- We need 4,000 of these a year, four for each robot-carried 3D scanner.
- The piece ties together the two flat side plates of the scanner's guard, and keeps knocks off the scanner between them.
- Taking its middle as datum, the plates' inner faces lie at +148 and −148 mm, square to its length.
- Each plate is 8 mm thick and has a 6.6 mm hole on the piece's axis, for an M6 × 20 screw from outside.
- The hole sits in the middle of a plate strip 16 mm wide; the piece shouldn't stand out past the strip.
- Worst load: a 300 N push sideways at mid-length. The scanner's mount is 19 mm or more away and must not be touched.
- Its mass comes off the robot's payload, so keep it light. Dusty hall, 5 to 40 °C.

A plain round bar does this job: sawn to 296 mm and tapped at both ends. Being round, it needs no lining up when the screws go in.

I take 14 mm, which stays 1 mm inside the strip on each side. Treated as simply supported, 300 N at the middle gives 300 × 296 / 4 = 22,200 N mm, or 82 MPa. 6061-T6 yields at around 276 MPa. The bar bends 1.2 mm, far less than the 19 mm to the scanner's mount. At 10 mm the stress would be 226 MPa, with only 2 mm of wall round the thread.

Aluminium makes it 0.12 kg; the same bar in steel would weigh 0.36 kg, nearly 1 kg more over the four.

Each M6 thread is 14 mm deep. The screw reaches 12 mm past the plate, two diameters, which suits a thread in aluminium, and it doesn't bottom.

The model, in FreeCAD:

```python
"""Cage rail."""

import FreeCAD as App
import Part
from FreeCAD import Vector

PITCH = {3: 0.5, 4: 0.7, 5: 0.8, 6: 1, 8: 1.25, 10: 1.5, 12: 1.75, 16: 2, 20: 1.5, 24: 3, 27: 2}
TAP_DRILL = {3: 2.5, 4: 3.3, 5: 4.2, 6: 5, 8: 6.8, 10: 8.5, 12: 10.2, 16: 14, 20: 18.5, 24: 21, 27: 25}
CAGE_HALF = (170, 148)
CAGE_RAIL = 14


def thread(at, along, size, depth):
    """A drilled hole."""
    d = TAP_DRILL[size]
    drill_depth = depth + 2 * PITCH[size]
    return [
        Part.makeCylinder(size / 2, depth, at, along),
        Part.makeCylinder(d / 2, drill_depth, at, along),
        Part.makeCone(d / 2, 0, 0.3 * d, at + along * drill_depth, along),
    ]


CAGE_RAIL_HOLES = (
    thread(Vector(0, 0, CAGE_HALF[1]), Vector(0, 0, -1), 6, 14)
    + thread(Vector(0, 0, -CAGE_HALF[1]), Vector(0, 0, 1), 6, 14)
)


def make_cage_rail():
    rail = Part.makeCylinder(CAGE_RAIL / 2, 2 * CAGE_HALF[1], Vector(0, 0, -CAGE_HALF[1]))
    for tool in CAGE_RAIL_HOLES:
        rail = rail.cut(tool)
    return rail.removeSplitter()


result = make_cage_rail()
Part.show(result)
```
